This tab joins a soft silicone damper under a camera gimbal to the vehicle that carries it. From the damper's axis, the vehicle's M1.6 screw stands 5 mm outward, with a 3 mm head that clamps the tab; the damper's block is 2.4 mm long in that direction and has a slit 2 mm wide and 0.7 mm high, through which the tab's inner end is pushed and must then stay. It works outdoors, a finger on the gimbal can load it with 20 N across its flat at the damper, it must not cut the silicone, and 24,000 are needed a year.

A flat piece can do all of this, so the tab is blanked from 0.7 mm stainless steel 304, which fills the slit's height and needs no paint outdoors. Tumbling takes off the edges that would cut the silicone.

The neck is 2 mm wide and 2.4 mm long, like the slit. Beyond the damper's block it widens to a 3.4 mm head, whose square shoulders hold it. The head tapers to 1.8 mm at its tip, narrower than the slit, so that it finds its way in.

The outer end is 4.8 mm wide with a 1.7 mm hole. Bending is worst at the edge of the screw's head, 3.5 mm from the load: 20 N x 3.5 mm / 0.39 mm³ = 179 MPa, a little under the steel's yield of about 210 MPa.

The model, in CadQuery:

```python
"""Tab."""

import cadquery as cq

BLOCK_X = 2.4
TAB_T = 0.7
TAB_W, TAB_END, TAB_HOLE_X, TAB_HOLE = 4.8, 6.9, 5, 1.7
TAB_NECK = 2
TAB_HEAD_W, TAB_TIP_W, TAB_TIP = 3.4, 1.8, 2.4


def both_ways(points):
    """An outline from its upper half."""
    return [*points, *[(x, -y) for x, y in reversed(points)]]


def tab_outline():
    notch = BLOCK_X / 2
    return both_ways([(TAB_END, TAB_W / 2), (notch, TAB_W / 2), (notch, TAB_NECK / 2), (-notch, TAB_NECK / 2), (-notch, TAB_HEAD_W / 2),
                      (-notch - 0.4, TAB_HEAD_W / 2), (-TAB_TIP, TAB_TIP_W / 2)])


tab = (
    cq.Workplane("XY")
    .polyline(tab_outline())
    .close()
    .extrude(TAB_T)
    .edges("|Z and >X")
    .fillet(0.35)
)
tab = tab.cut(cq.Workplane("XY").center(TAB_HOLE_X, 0).circle(TAB_HOLE / 2).extrude(TAB_T))

result = tab
```
